- Job: the flexing, sealing body of a vacuum cup for oily steel sheet, between a threaded fitting and a pad of cleats.
- Datum: the plane of the cleats' faces, on the axis; heights count upward.
- Cleat pad (TPU, 60 Shore A): 16 cleats, every 22.5° from 0°, out to 45 mm radius; central hole 11 mm. Back: sphere of radius 99.2 mm centred at -86.6, cut flat at 10.1, with a 2.7 mm slot in each cleat, floor at 3, and a 1.5 mm vent hole through each floor at 37 mm radius, which a pin of the core fills during moulding.
- Fitting (PA6-GF30): underside at 14.1, throat 12 mm. Anchor ring 51 mm outside, 43 mm inside, 3.5 mm thick at its edge, with 18 open channels up inside it, every 20° from 5.5°. Three 2.4 mm pegs on a 16 mm circle, at 75.5°, 195.5° and 315.5°, reach down into the pad. Flange 39 mm across, top at 22.1, clear for a spanner.
- The rim must reach the sheet 8 mm before the cleats do, and stay within a 145 mm circle when flattened.
- Vacuum -60 to -90 kPa; pull 650 N, shear 602 N; 15 to 40 °C.
- 20,000 a year.

The rim must give way easily while the middle carries 650 N, so stiffness has to change along the wall. I use 55 Shore A polyurethane between two spheres, about 3.4 mm thick at the lip and 6.9 mm at the collar. The rim hangs 9.4 mm below the cleats, which covers the 8 mm asked, and measures 126 mm, which leaves room to spread.

A round 4 mm bead and a smooth band seal. Inside them, 16 friction pads 0.6 mm high grip, and 2 mm channels between them drain oil inward.

I injection mould the body over both neighbours. It fills the cleats' slots and closes round the anchor ring, with about 2.1 mm outside the ring and 3 mm above its edge. The melt enters through the fitting's throat into the 4 mm gap above the pad, so it reaches the bead from the middle on all sides. A 10 mm air bore, cut afterwards, removes the gate.

The part in build123d (millimetres):

```python
"""Cup body. The soft orange polyurethane, moulded over the fitting and the cleat pad.

Origin in the middle of the rim plane, 9.4 below the cleats' faces, from which the brief counts its heights; z points up.
"""

from functools import cache
from math import asin, cos, radians, sin, sqrt, tan
from build123d import *

STROKE = 9.4  # the lip flattens until the cleats land on the sheet
SECTORS = 16  # each has a friction pad on the lip and a cleat inside it
CLEAT_CLOCK = -84  # a long cleat in the assembled cup; here one lies on +x, and only the difference from HEX_CLOCK counts
HEX_CLOCK = -78.5  # a corner of the hexagon in the assembled cup; here it lies 5.5 degrees from +x
DRAFT = 1
RIM_D = 126
BEAD_R = 2
DOME_R = 87  # the outside is part of a sphere
DOME_APEX = 28.5
HOLLOW_R = 98  # so is the underside: the wall grows from 3 at the lip to 7 at the collar
COLLAR_D = 55.5
COLLAR_TOP = 30
COLLAR_EDGE_R = 2.5
COLLAR_FOOT_R = 0.6
RING_STEPS = [(106.4, 9, 1.25), (73.4, 19.4, 0.9)]  # riser diameter, ledge height, cove radius
FLUTE_COUNT = 115
FLUTE_R = 0.9
FLUTE_DEPTH = 0.12
FLUTE_BOTTOM = 24.4
FLUTE_RUN_OUT = 0.6
CROWN_T = 4  # between pad and fitting; the whole body is fed through it
AIR_BORE_D = 10  # cut through the crown, which takes the gate with it
FRICTION_OUTER_R = 56  # the smooth sealing band and the bead lie outside it
FRICTION_INNER_R = 44
FRICTION_RAMP = 6
FRICTION_H = 0.6
OIL_CHANNEL_W = 2
CLEAT_W = 7.5
CLEAT_OUTER_R = 45
SHORT_CLEAT_INNER_R = 25
LONG_CLEAT_INNER_R = 10
CLEAT_ROOT = 1.2  # depth to which cleats and web lie in the body
KEY_W = 2.7  # cores each cleat out from the back; the body's polyurethane fills it
KEY_FLOOR = 3
KEY_OUTER_R = 38
VENT_D = 1.5  # a pin of the core rises through each key's floor: it lets the air out and pegs the cleat
VENT_R = 37  # at the key's outer end, which fills last
WEB_D = 60
WEB_T = 3
WEB_HOLE_D = 11
PEG_HOLE_D = 2.2  # tight on the fitting's pegs
PEG_HOLE_DEPTH = 1.8
SIPE_PITCH = 2  # cross grooves that cut the oil film
SIPE_W = 1
SIPE_COUNT = 15
SIPE_FIRST_R = 13
SIPE_DEPTH = 0.8
SIPE_DRAFT = 10
FITTING_Z = 23.5  # above the rim plane
HEX_AF = 22
HEX_PLAY = 0.1  # off the flats, so that a 22 spanner fits the largest moulding
HEX_H = 12
HEX_EDGE_R = 1
HEX_ROOT_R = 0.7
HEX_DRAFT = 0.5
HEX_FACE_D = 23.4  # the corners are chamfered at 45 degrees outside it
FLANGE_D = 39
FLANGE_TOP = 8
FLANGE_CHAMFER = 0.9
ANCHOR_D = 51
ANCHOR_INNER_D = 43  # the body's polyurethane closes all round this ring
ANCHOR_T = 3.5  # at its edge
RIB_COUNT = 18  # they carry the ring and key the body against twisting
RIB_W = 1.9
RIB_H = 4.9  # where they leave the flange
CHANNEL_INNER_D = 19  # between the ribs, and open to the collar's top, so that the melt drives the air out
CHANNEL_H = 5.4
CHANNEL_RAMP = 2.2  # leaves no dead corner at the inner end
PEG_COUNT = 3  # they stand the fitting on the pad, and clamp the pad on its core once the mould is shut
PEG_CIRCLE_D = 16
PEG_D = 2.4
PEG_BITE = 0.25  # into the floors of their holes
PEG_LEAD_IN = 0.4
INSIDE_R = 0.5
CROWN_Z = FITTING_Z - CROWN_T
PAD_H = CROWN_Z - STROKE
CLEAT_ROWS = [(LONG_CLEAT_INNER_R, 0), (SHORT_CLEAT_INNER_R, 360 / SECTORS)]  # inner end, and angle of the first
BEAD_CIRCLE_R = RIM_D / 2 - BEAD_R
LIP_SLOPE = asin(BEAD_CIRCLE_R / (HOLLOW_R + BEAD_R))  # the underside runs into the bead without a kink
HOLLOW_CENTRE = BEAD_R - (HOLLOW_R + BEAD_R) * cos(LIP_SLOPE)
DOME_CENTRE = DOME_APEX - DOME_R
PEG_L = CROWN_T + PEG_HOLE_DEPTH + PEG_BITE
PEG_CLOCK = 180 / PEG_COUNT + 180 / RIB_COUNT  # in line with ribs, and clear of the pad's sprue
FITTING_TURN = HEX_CLOCK - CLEAT_CLOCK
FITTING_IN_BODY = Location((0, 0, FITTING_Z), FITTING_TURN)
PAD_IN_BODY = Location((0, 0, STROKE))
ON_FLOOR = (Align.CENTER, Align.CENTER, Align.MIN)


def lean(height, angle=DRAFT):
    """How far a drafted wall leans over this height."""
    return height * tan(radians(angle))


def dome_at_radius(r):
    return r, DOME_CENTRE + sqrt(DOME_R**2 - r**2)


def dome_at_height(z):
    return sqrt(DOME_R**2 - (z - DOME_CENTRE) ** 2), z


def underside(r, into_wall=0.0, above=0.0):
    """The point at radius r of the dome's underside, or of a sphere into_wall beyond it; its height counts from above."""
    return r, HOLLOW_CENTRE + sqrt((HOLLOW_R + into_wall) ** 2 - r**2) - above


def underside_at_height(z, into_wall=0.0, above=0.0):
    """The same point, by its height."""
    return sqrt((HOLLOW_R + into_wall) ** 2 - (z + above - HOLLOW_CENTRE) ** 2), z


def corners(sketch, *points):
    """The corners of a sketch that lie nearest to these points."""
    return [sketch.vertices().sort_by_distance(point)[0] for point in points]


def upright(part):
    """The side faces of a prism along z."""
    return part.faces() - part.faces().filter_by(Plane.XY)


def flute():
    """An upright rod that sinks one flute into the collar, and runs out at its lower end."""
    length = COLLAR_TOP - FLUTE_BOTTOM
    with BuildPart() as rod:
        with BuildSketch(Plane.XZ):
            Polygon((0, 0), (FLUTE_R - 2 * FLUTE_DEPTH, 0), (FLUTE_R, FLUTE_RUN_OUT), (FLUTE_R, length), (0, length), align=None)
        revolve(axis=Axis.Z)
    return rod.part


def channel():
    """The room between two ribs: it ramps up under the flange, and comes out on top inside the anchor ring."""
    half_angle = radians(180 / RIB_COUNT)
    inner, outer = ((d / 2, d / 2 * tan(half_angle) - RIB_W / 2 / cos(half_angle)) for d in (CHANNEL_INNER_D, ANCHOR_INNER_D))
    with BuildPart() as room:
        with BuildSketch():
            Polygon((inner[0], -inner[1]), (outer[0], -outer[1]), outer, inner, align=None)
        extrude(amount=CHANNEL_H)
        draft(upright(room), Plane.XY, DRAFT)
        chamfer(room.edges().group_by(Axis.Z)[-1].sort_by(Axis.X)[0], CHANNEL_RAMP)
        fillet(room.edges() - room.edges().group_by(Axis.Z)[0], INSIDE_R)
    return room.part


def peg():
    """One peg, hanging from the fitting's underside."""
    tip = (PEG_D / 2, -PEG_L)
    with BuildPart() as pin:
        with BuildSketch(Plane.XZ) as section:
            Polygon((0, -PEG_L), tip, (PEG_D / 2, -CROWN_T), (PEG_D / 2 + lean(CROWN_T), 0), (0, 0), align=None)
            chamfer(corners(section, tip), PEG_LEAD_IN)
        revolve(axis=Axis.Z)
    return pin.part


def flange():
    """The flange on its anchor disc, before the channels leave only ribs and a ring of the disc."""
    flange_edge = FLANGE_TOP - FLANGE_CHAMFER
    anchor_edge, anchor_root = (ANCHOR_D / 2 - lean(ANCHOR_T), ANCHOR_T), (FLANGE_D / 2 + lean(flange_edge - RIB_H), RIB_H)
    with BuildPart() as disc:
        with BuildSketch(Plane.XZ) as section:
            Polygon(
                (0, 0),
                (ANCHOR_D / 2, 0),
                anchor_edge,
                anchor_root,
                (FLANGE_D / 2, flange_edge),
                (FLANGE_D / 2 - FLANGE_CHAMFER, FLANGE_TOP),
                (0, FLANGE_TOP),
                align=None,
            )
            fillet(corners(section, anchor_edge, anchor_root), INSIDE_R)
        revolve(axis=Axis.Z)
    return disc.part


@cache
def fitting_shape():
    """Hexagon, flange, ribs, anchor ring and pegs, without the port."""
    disc, one_channel, one_peg = flange(), channel(), peg()
    with BuildPart() as shape:
        # Hexagon with rounded edges and chamfered corners
        with BuildSketch(Plane.XY.offset(FLANGE_TOP)) as hexagon:
            RegularPolygon((HEX_AF - HEX_PLAY) / 2, 6, major_radius=False)
            fillet(hexagon.vertices(), HEX_EDGE_R)
        extrude(amount=HEX_H, taper=HEX_DRAFT)
        with Locations((0, 0, FLANGE_TOP)):
            Cone(HEX_FACE_D / 2 + HEX_H, HEX_FACE_D / 2, HEX_H, align=ON_FLOOR, mode=Mode.INTERSECT)

        # Flange, blended into the hexagon
        add(disc)
        flange_face = shape.faces().filter_by(Plane.XY).sort_by(Axis.Z)[-2]
        fillet(flange_face.inner_wires()[0].edges(), HEX_ROOT_R)

        # Underneath: channels and pegs
        with PolarLocations(0, RIB_COUNT):
            add(one_channel, mode=Mode.SUBTRACT)
        with PolarLocations(PEG_CIRCLE_D / 2, PEG_COUNT, PEG_CLOCK):
            add(one_peg)
    return shape.part


def cleat(inner_r):
    """One cleat along x, round at its inner end, before its back is shaped."""
    with BuildPart() as bar:
        with BuildSketch():
            with Locations((inner_r + CLEAT_W / 2, 0)):
                Circle(CLEAT_W / 2)
                Rectangle(CLEAT_OUTER_R - inner_r - CLEAT_W / 2, CLEAT_W, align=(Align.MIN, Align.CENTER))
        extrude(amount=PAD_H)
        draft(upright(bar), Plane.XY, -DRAFT)
    return bar.part


def keys(extra=0.0):
    """What cores out the cleats from the back, up into the dome's wall; extra makes it larger all round."""
    floor = Plane.XY.offset(KEY_FLOOR - extra)
    with BuildPart() as slots:
        for inner_r, start in CLEAT_ROWS:
            tip = inner_r + (CLEAT_W - KEY_W) / 2 - extra
            with BuildPart(mode=Mode.PRIVATE) as slot:
                with BuildSketch(floor):
                    with Locations((tip, 0)):
                        SlotOverall(KEY_OUTER_R + extra - tip, KEY_W + 2 * extra, align=(Align.MIN, Align.CENTER))
                extrude(amount=PAD_H)
                draft(upright(slot), floor, -DRAFT)
            with PolarLocations(0, SECTORS // 2, start):
                add(slot.part)
        with Locations((0, 0, HOLLOW_CENTRE - STROKE)):
            Sphere(HOLLOW_R + 2 * CLEAT_ROOT, mode=Mode.INTERSECT)
    return slots.part


def vents():
    """The room of the core's vent pins, from the cleats' faces to the keys' floors."""
    with BuildPart() as pins:
        with PolarLocations(VENT_R, SECTORS):
            Cone(VENT_D / 2 + lean(KEY_FLOOR), VENT_D / 2, KEY_FLOOR, align=ON_FLOOR)
    return pins.part


@cache
def make_cleat_pad():
    """The firmer polyurethane: long and short cleats on a dished web, all with their faces in one plane."""
    rows, key_slots, vent_holes = [(cleat(inner_r), start) for inner_r, start in CLEAT_ROWS], keys(), vents()
    with BuildPart() as pad:
        # Cleats, long and short in turn
        for bar, start in rows:
            with PolarLocations(0, SECTORS // 2, start):
                add(bar)

        # Web: flat round its hole, then dished
        hole_end = (WEB_HOLE_D / 2 + lean(WEB_T), PAD_H - WEB_T)
        flat_end, web_rim = underside_at_height(hole_end[1], CLEAT_ROOT - WEB_T, STROKE), underside(WEB_D / 2, CLEAT_ROOT - WEB_T, STROKE)
        with BuildSketch(Plane.XZ):
            with BuildLine():
                RadiusArc(flat_end, web_rim, HOLLOW_R + CLEAT_ROOT - WEB_T)
                Polyline(web_rim, (WEB_D / 2 + lean(PAD_H - web_rim[1]), PAD_H), (WEB_HOLE_D / 2, PAD_H), hole_end, flat_end)
            make_face()
        revolve(axis=Axis.Z)

        # The back follows the dome; the keys are sunk into it, each with its vent
        with Locations((0, 0, HOLLOW_CENTRE - STROKE)):
            Sphere(HOLLOW_R + CLEAT_ROOT, mode=Mode.INTERSECT)
        add(key_slots, mode=Mode.SUBTRACT)
        add(vent_holes, mode=Mode.SUBTRACT)

        # Holes for the fitting's pegs
        with Locations((0, 0, PAD_H - PEG_HOLE_DEPTH)):
            with PolarLocations(PEG_CIRCLE_D / 2, PEG_COUNT, PEG_CLOCK + FITTING_TURN):
                Cylinder(PEG_HOLE_D / 2, PEG_HOLE_DEPTH, align=ON_FLOOR, mode=Mode.SUBTRACT)

        # Sipes across the cleats' faces
        with BuildSketch(Plane.XZ):
            with Locations(*[(SIPE_FIRST_R + k * SIPE_PITCH, 0) for k in range(SIPE_COUNT)]):
                Trapezoid(SIPE_W, SIPE_DEPTH, 90 - SIPE_DRAFT, align=(Align.CENTER, Align.MIN))
        revolve(axis=Axis.Z, mode=Mode.SUBTRACT)
    return pad.part


def friction_pads():
    """A low ring on the lip's underside, parted into pads by the oil channels."""
    ramp_end, outer_edge = (underside(r, -FRICTION_H) for r in (FRICTION_INNER_R + FRICTION_RAMP, FRICTION_OUTER_R))
    in_wall = [underside(r, FRICTION_H) for r in (FRICTION_OUTER_R + 2 * FRICTION_H, FRICTION_INNER_R)]
    with BuildPart() as pads:
        with BuildSketch(Plane.XZ):
            with BuildLine():
                RadiusArc(ramp_end, outer_edge, HOLLOW_R - FRICTION_H)
                Polyline(outer_edge, *in_wall, underside(FRICTION_INNER_R), ramp_end)
            make_face()
        revolve(axis=Axis.Z)
        with BuildSketch():
            with PolarLocations(FRICTION_OUTER_R, SECTORS, 180 / SECTORS):
                Rectangle(FRICTION_OUTER_R, OIL_CHANNEL_W)
        extrude(amount=CROWN_Z, taper=DRAFT, mode=Mode.SUBTRACT)
    return pads.part


@cache
def cup_shape():
    """Collar, stepped dome, lip and bead, before the inserts take their room."""
    pads, key_ribs, vent_pins, one_flute = friction_pads(), keys(extra=CLEAT_ROOT / 2), vents(), flute()
    middle = underside_at_height(CROWN_Z)
    lip_end = (BEAD_CIRCLE_R - BEAD_R * sin(LIP_SLOPE), BEAD_R - BEAD_R * cos(LIP_SLOPE))
    bead_top = (BEAD_CIRCLE_R, 2 * BEAD_R)
    collar_foot = dome_at_radius(COLLAR_D / 2)
    collar_edge = (COLLAR_D / 2 - lean(COLLAR_TOP - collar_foot[1]), COLLAR_TOP)
    with BuildPart() as cup:
        # Section: from the middle of the underside round the bead, and up the dome to the collar
        with BuildSketch(Plane.XZ) as section:
            with BuildLine():
                RadiusArc(middle, lip_end, HOLLOW_R)
                ThreePointArc(lip_end, (RIM_D / 2, BEAD_R), bead_top)
                start = dome_at_height(2 * BEAD_R)
                Line(bead_top, start)
                for d, ledge, _ in RING_STEPS:
                    RadiusArc(start, dome_at_height(ledge), -DOME_R)
                    start = dome_at_radius(d / 2)
                    Polyline(dome_at_height(ledge), (d / 2 + lean(start[1] - ledge), ledge), start)
                RadiusArc(start, collar_foot, -DOME_R)
                Polyline(collar_foot, collar_edge, (0, COLLAR_TOP), (0, CROWN_Z), middle)
            make_face()
            for d, ledge, cove_r in RING_STEPS:
                fillet(corners(section, (d / 2, ledge)), cove_r)
            fillet(corners(section, collar_edge), COLLAR_EDGE_R)
            fillet(corners(section, collar_foot), COLLAR_FOOT_R)
        revolve(axis=Axis.Z)

        # Underneath: the friction pads, and the ribs that key into the cleats
        add(pads)
        with Locations((0, 0, STROKE)):
            add(key_ribs)
            add(vent_pins, mode=Mode.SUBTRACT)

        # Fine flutes round the collar
        with Locations((0, 0, FLUTE_BOTTOM)):
            with PolarLocations(COLLAR_D / 2 + FLUTE_R - FLUTE_DEPTH, FLUTE_COUNT):
                add(one_flute, rotation=(0, -DRAFT, 0), mode=Mode.SUBTRACT)
    return cup.part


shape, fitting, cleat_pad = cup_shape(), fitting_shape(), make_cleat_pad()
with BuildPart() as body:
    add(shape)
    add(FITTING_IN_BODY * fitting, mode=Mode.SUBTRACT)
    add(PAD_IN_BODY * cleat_pad, mode=Mode.SUBTRACT)
    Cylinder(AIR_BORE_D / 2, COLLAR_TOP, align=ON_FLOOR, mode=Mode.SUBTRACT)

result = body.part
```
